This is the spine of a humanoid robot. It stands on the base and carries shoulders, head, screen and electronics through a narrow waist.

Datum: centre of its lower end, z up, y to the rear.

- Lower end: welded to a steel foot. Upper end: welded to a shoulder beam whose underside is at z = 946.1.
- Foot and beam each carry two 6 mm pins at (11.9, 11.9) and (-11.9, -11.9), standing 5 to 8 mm proud. They must locate this part from inside.
- Side tabs are welded on at x ±19, y 6.5, with middles at z = 137.9, 650.9 and 877.9. Each has two tongues, 4 x 3 mm in section and 20 mm apart in height.
- M4 fixings on the front and back faces, on the centre line, at z = 387.9, 650.9, 833.9 and 921.9.
- Worst load: an 80 N push, 1,003 mm above the lower end, from any side.
- Room: 45 x 45 mm; cables run alongside.
- 150 a year.

The push bends the lower end with 80 x 1,003 = 80 N m, from any side, so a square tube suits it. I take 38.1 mm steel tube with 4.76 mm walls, which welds easily. Milling leaves 4 mm of wall at the lower end. Across the corners there, the worst way, the section modulus is about 4,000 mm³, so the stress is near 20 MPa. The top bends by about 1.1 mm, and that stiffness matters more than strength, since a swaying head looks poor.

The wall also makes the threads. M4 tapped through 4.76 mm has more than six turns, so no nuts are needed inside a closed tube.

Both ends are milled inside to 30.1 mm square, 9 mm deep. They drop over the foot's and beam's pins with 0.15 mm at each wall, which sets both square before welding. Stock tube alone doesn't hold that: its walls vary by 10% and its outside by 0.5 mm, so with 4 mm walls the bore can come anywhere from 28.8 to 31.4 mm, and the pins jam or sit loose. With 4.76 mm walls it stays under 30.1 mm, so the cutter finds metal on all four sides. The milled corners have 3 mm radius at most, which clears the pins.

For the tabs I drill round 5.2 mm holes instead of cutting slots. A 4 x 3 mm tongue is 5.0 mm across its corners, so it fits, and apart from the milled ends the whole piece needs only sawing, drilling and tapping.

The part in build123d (millimetres):

```python
"""Column."""

import math
from build123d import *

LIGHT = 1.9
SHEET = 3.04
PLATE = 4.76
THICK = 6.35
SIDES = (1, -1)
BODY = ((118, 261, 261), (150, 260, 260), (192, 253, 253), (235, 235, 235), (277, 206, 206), (319, 168, 168),
        (361, 128, 127), (403, 100, 99), (445, 85, 83), (495, 75, 74), (540, 73, 72.1), (585, 76, 74),
        (635, 84, 79), (677, 96, 86), (719, 113, 97), (761, 131, 107), (803, 139, 112.1), (845, 129, 105),
        (866, 114, 95), (884, 98, 85), (902, 92, 81), (928, 96, 83), (970, 109, 90), (1012, 126, 98),
        (1054, 151, 104), (1081, 182, 106), (1098, 213, 107), (1126, 240, 106), (1152, 248, 103), (1176, 240, 97),
        (1194, 215, 90), (1206, 184, 84), (1219, 153, 77), (1237, 104, 66), (1254, 56, 56), (1261, 36, 52))
WALL = 3
ARMHOLE_X, ARM_GAP = 181, 0.5  # the shoulder's skin runs on across a hairline, at which the arm swings
THROAT, HIPS = BODY[10], BODY[16]
RIB_T = 10
LIDAR_Y = -128
LIDAR_PITCH = 46
BRACKET_R = 232
BRACKET_ANGLES = (211, 237, 303, 329, 33, 57, 123, 147)
CLIFF_AT = (90, 208)
CLIFF_PITCH = 26
TYRE_CLIFF_Y = 95  # drop sensors in the track of each tyre, before and behind it
TRACK = 426
AXLE_D = 14
CASTOR_Y = 205
CHASSIS_Z = 58.5
DECK_UNDER = 141
DECK_Z = DECK_UNDER + PLATE
POST_L = DECK_UNDER - CHASSIS_Z
PIVOT_Y = -115
PIVOT_D = 15.875
CARRIER_X = 157
CARRIER_W = 28
CARRIER_H = 20
CARRIER_SLOTS = ((0, AXLE_D + 0.2), (PIVOT_Y, PIVOT_D + 0.2))
CLAMP_PITCH = 28
BUSH_WALL = 1.2
END_FLOAT = 0.2
PIVOT_BLOCK, PIVOT_PITCH = (19.05, 50, 25.4), 34  # 3/4 x 1 inch bar
PIVOT_SPAN = CARRIER_W + 2 * (END_FLOAT + BUSH_WALL) + PIVOT_BLOCK[0]  # from block to block; the bushes' flanges locate the carrier both ways
SPRING_Y = 36
BATTERY = (200, 208, 46)
BATTERY_Y = 30
STRAP_PITCH = (228, 140)
PAD_FITTED = 2
GATE_Y = BATTERY[1] / 2 + PAD_FITTED
GATE_PITCH = 150
GATE_DROP = 13
COLUMN = 38.1
COLUMN_WALL = 4.76  # keeps the bore of stock tube smaller than the sockets
SOCKET_W, SOCKET_DEPTH, SOCKET_R = 30.1, 9, 3  # milled in both ends, for the pins of foot and beam
COLUMN_R = 6
FOOT_PITCH = 90
COLUMN_Z = DECK_Z + THICK
BEAM_Z = 1103
BEAM_END = 132
COLUMN_L = BEAM_Z - PLATE - COLUMN_Z
TAB_ZS = (290, 803, 1030)
HEM_X = 240
HEM_SCREW_Y = 22
TONGUE_PITCH = 20
TONGUE_HOLE = 5.2
TRAY_Z = 1030
TRAY_PITCH = 88
BOARD_PITCH = (86, 60)
LARGE_PITCH = (138, 94)
DRIVER_AT, DRIVER_PITCH = (-106, -116), (140, 60)
CONVERTERS_AT, CONVERTER_PITCH = ((100, -160), (120, -100)), 66
NAVIGATOR_AT, NAVIGATOR_PITCH = (-100, 118), (70, 88)
CHASSIS_BOARD_AT, RELAYS_AT, FUSE_AT, FUSE_PITCH = (30, 118), ((128, 85), (162, 70)), (0, 190), 52
RELEASE_PACK_AT = (0, 218)
RELEASE_PACK_PITCH = 96
SKIRT_COVER_AT = ((55, 188), (-55, 188))
SHOULDER_Z = 1155
MOTOR_X, MOTOR_HOLES = 75, ((13, 15), (13, -15), (-35, 15), (-35, -15))
CLUTCH_X = 79
SHAFT_X = 106
SHOULDER_HOUSING = (50, 36, 30, 39)  # diameter, length, spigot, screw circle
CAP_PITCH = 66
ARM_X = ARMHOLE_X + ARM_GAP
FLANGE_D = 50
FLANGE_T = 16
FLANGE_CIRCLE = 38
SENSOR_HOLES = ((29, 5), (29, -5))
NECK_PLATE_Z = BEAM_Z + POST_L + PLATE
NECK_HOUSING = (62, 38, 39, 50)
MODULE = 1
TEETH = 44
GEAR_W = 8
GEAR_HUB_D = 38
GEAR_HUB_H = 9
SERVO_Y = MODULE * TEETH
SERVO_HOLES = ((-34.85, 5), (-34.85, -5), (14.65, 5), (14.65, -5))
HORN_T = 4.5
HORN_FACE = 16.5
HORN_CIRCLE = 14
GEAR_Z = NECK_PLATE_Z - 10  # top of the gears
SPINDLE_Z = GEAR_Z - GEAR_W - GEAR_HUB_H
SPINDLE_TOP = 1264
SPINDLE_FLANGE_T = 8
NECK_FLOOR = 1268
BRACKET_TOP = 1520
MICROPHONE_PITCH = 26
SCREEN_AT = (0, -138, 1161)
SCREEN_TILT = 12
SCREEN_T = 20
VESA = 75
DISPLAY_PITCH = (276, 166)  # the display's own posts
DEPTH_PITCH = 44
FLOOR_PITCH = 22
UP = (0, 0, 1)
DOWN = (0, 0, -1)
FRONT = (0, -1, 0)
STANDING = (Align.CENTER, Align.CENTER, Align.MIN)


def grid(across, along, middle=(0, 0)):
    return [(middle[0] + i * across / 2, middle[1] + j * along / 2) for i in SIDES[:2 if across else 1] for j in SIDES[:2 if along else 1]]


def polar(radius, angle):
    return radius * math.cos(math.radians(angle)), radius * math.sin(math.radians(angle))


def circle_of(diameter, first=45):
    return [polar(diameter / 2, first + 90 * k) for k in range(4)]


def facing(at, way, x_dir=None):
    """A place whose z points that way."""
    return Plane(at, x_dir=x_dir, z_dir=way).location


SCREEN = Pos(SCREEN_AT) * Rot(90 - SCREEN_TILT, 0, 0)
CLIFFS = [*(Pos(x, y) for x, y in grid(2 * CLIFF_AT[0], 2 * CLIFF_AT[1])),
          *(Pos(x, y) * Rot(0, 0, -math.degrees(math.atan2(x, y))) for x, y in grid(TRACK, 2 * TYRE_CLIFF_Y))]
SPRINGS_AT = grid(2 * CARRIER_X, 0, (0, SPRING_Y))
PIVOTS_AT = grid(2 * CARRIER_X, 0, (0, PIVOT_Y))
PIVOT_FEET_AT = [p for at in PIVOTS_AT for p in grid(PIVOT_SPAN, PIVOT_PITCH, at)]
RING_SCREWS_AT = [polar(BRACKET_R, a) for a in BRACKET_ANGLES]
CLIFF_SCREWS_AT = [tuple((at * Pos(p)).position)[:2] for at in CLIFFS for p in grid(CLIFF_PITCH, 0)]
CASTOR_FEET = (114, 40)
CASTOR_FEET_AT = [p for s in SIDES for p in grid(*CASTOR_FEET, (0, -s * CASTOR_Y))]
LIDAR_FEET_AT = grid(LIDAR_PITCH, LIDAR_PITCH, (0, LIDAR_Y))
STRAP_SCREWS_AT = grid(*STRAP_PITCH, (0, BATTERY_Y))
UNIT_SCREWS_AT = [*grid(*DRIVER_PITCH, DRIVER_AT), *grid(*NAVIGATOR_PITCH, NAVIGATOR_AT), *grid(FUSE_PITCH, 0, FUSE_AT), *RELAYS_AT,
                  *grid(RELEASE_PACK_PITCH, 0, RELEASE_PACK_AT), *(p for at in CONVERTERS_AT for p in grid(CONVERTER_PITCH, 0, at))]
HEM_FEET_AT = grid(2 * HEM_X, 0, (0, HEM_SCREW_Y))
MOTOR_FOOT, MOTOR_FOOT_PITCH = 18, 48
MOTOR_FEET_AT = grid(2 * (MOTOR_X + MOTOR_FOOT), MOTOR_FOOT_PITCH)
SCREEN_FEET_AT = grid(20, 28, (0, -15))
SHAFT_FLATS = (7, ARM_X + FLANGE_T / 2 - SHAFT_X)
TONGUE_HOLES = [(TONGUE_HOLE, (x, (RIB_T + SHEET) / 2, z - COLUMN_Z), (-2 * x / COLUMN, 0, 0), COLUMN_WALL + 2)
                for tab in TAB_ZS for x, z in grid(COLUMN, TONGUE_PITCH, (0, tab))]


def from_above(d, places, z, depth):
    return [(d, (x, y, z), DOWN, depth) for x, y in places]


TAPPED = {
    "Chassis plate": [hole for d, places in ((5, CASTOR_FEET_AT + PIVOT_FEET_AT), (4, STRAP_SCREWS_AT + RING_SCREWS_AT), (3, CLIFF_SCREWS_AT))
                      for hole in from_above(d, places, PLATE, PLATE)],
    "Wheel carrier": [*((5, (x, y, 0), UP, CARRIER_H) for slot, _ in CARRIER_SLOTS for x, y in grid(0, CLAMP_PITCH, (0, slot))), (6, (0, SPRING_Y, 0), UP, CARRIER_H)],
    "Post": [(6, (0, 0, 0), UP, 16), (6, (0, 0, POST_L), DOWN, 16)],
    "Battery tray": [(4, (x, GATE_Y, -GATE_DROP), FRONT, LIGHT) for x, _ in grid(GATE_PITCH, 0)],
    "Deck": [*from_above(5, grid(FOOT_PITCH, FOOT_PITCH), PLATE, PLATE), *from_above(3, grid(*LARGE_PITCH, CHASSIS_BOARD_AT) + LIDAR_FEET_AT, PLATE, PLATE),
             *from_above(4, [*UNIT_SCREWS_AT, *HEM_FEET_AT, *SKIRT_COVER_AT], PLATE, PLATE), *from_above(6, SPRINGS_AT, PLATE, PLATE)],
    "Column": [*((4, (0, s * COLUMN / 2, z - COLUMN_Z), (0, -s, 0), COLUMN_WALL) for s in SIDES for _, z in grid(0, TRAY_PITCH, (0, TRAY_Z))),
               *((4, (0, s * COLUMN / 2, row[0] - COLUMN_Z), (0, -s, 0), COLUMN_WALL) for s in SIDES for row in (THROAT, HIPS))],
    "Shoulder beam": [*from_above(5, MOTOR_FEET_AT + SCREEN_FEET_AT, 0, PLATE),
                      *((d, (s * BEAM_END, y, SHOULDER_Z - BEAM_Z + z), (-s, 0, 0), PLATE)
                        for s in SIDES for d, places in ((4, circle_of(SHOULDER_HOUSING[3])), (3, SENSOR_HOLES)) for z, y in places)],
    "Board tray": from_above(3, grid(*BOARD_PITCH), SHEET, SHEET),
    "Shoulder plate": from_above(4, grid(CAP_PITCH, 0), SHEET, SHEET),
    "Arm flange": [(5, (FLANGE_D / 2, 0, FLANGE_T / 2), (-1, 0, 0), 20)],
    "Screen bracket": [(4, tuple((SCREEN * Pos(x, y, -SCREEN_T)).position), tuple(-Plane(SCREEN).z_dir), PLATE) for x, y in grid(VESA, VESA)],
    "Neck plate": from_above(4, circle_of(NECK_HOUSING[3], 0) + [(x, SERVO_Y + y) for x, y in SERVO_HOLES], PLATE, PLATE),
    "Neck spindle": from_above(4, circle_of(FLANGE_CIRCLE), SPINDLE_TOP - SPINDLE_Z, SPINDLE_FLANGE_T),
    "Neck gear": [(4, (GEAR_HUB_D / 2, 0, GEAR_HUB_H / 2), (-1, 0, 0), 7)],
    "Head bracket": from_above(3, grid(0, MICROPHONE_PITCH), BRACKET_TOP - NECK_FLOOR, PLATE),
    "Arm gearmotor": from_above(4, MOTOR_HOLES, 0, 6),
    "Clutch hub": [(4, (15, 0, 6), (-1, 0, 0), 12)],
    "Clutch drum": [(4, (15, 0, SHAFT_X + SHAFT_FLATS[0] - CLUTCH_X), (-1, 0, 0), 10)],
    "Servo output": from_above(3, circle_of(HORN_CIRCLE), HORN_FACE, HORN_T),
    "Touch screen": [(3, (x, y, WALL - SCREEN_T), UP, 6) for x, y in grid(*DISPLAY_PITCH)],
    "Depth camera": from_above(3, grid(DEPTH_PITCH, 0), 0, 6),
    "Floor sensor": from_above(3, grid(FLOOR_PITCH, 0), 0, 6),
}


def peg(d, at, way, length, mode=Mode.ADD):
    with Locations(facing(at, way)):
        Cylinder(d / 2, length, align=STANDING, mode=mode)


def bore(d, at, way, depth):
    peg(d, at, way, depth, Mode.SUBTRACT)


def tap(piece):
    for hole in TAPPED[piece]:
        bore(*hole)


with BuildPart() as column:
    with BuildSketch():
        RectangleRounded(COLUMN, COLUMN, COLUMN_R)
        RectangleRounded(COLUMN - 2 * COLUMN_WALL, COLUMN - 2 * COLUMN_WALL, COLUMN_R - COLUMN_WALL, mode=Mode.SUBTRACT)
    extrude(amount=COLUMN_L)
    for z in (0, COLUMN_L - SOCKET_DEPTH):
        with BuildSketch(Plane.XY.offset(z)):
            RectangleRounded(SOCKET_W, SOCKET_W, SOCKET_R)
        extrude(amount=SOCKET_DEPTH, mode=Mode.SUBTRACT)
    for hole in TONGUE_HOLES:
        bore(*hole)
    tap("Column")

result = column.part
```
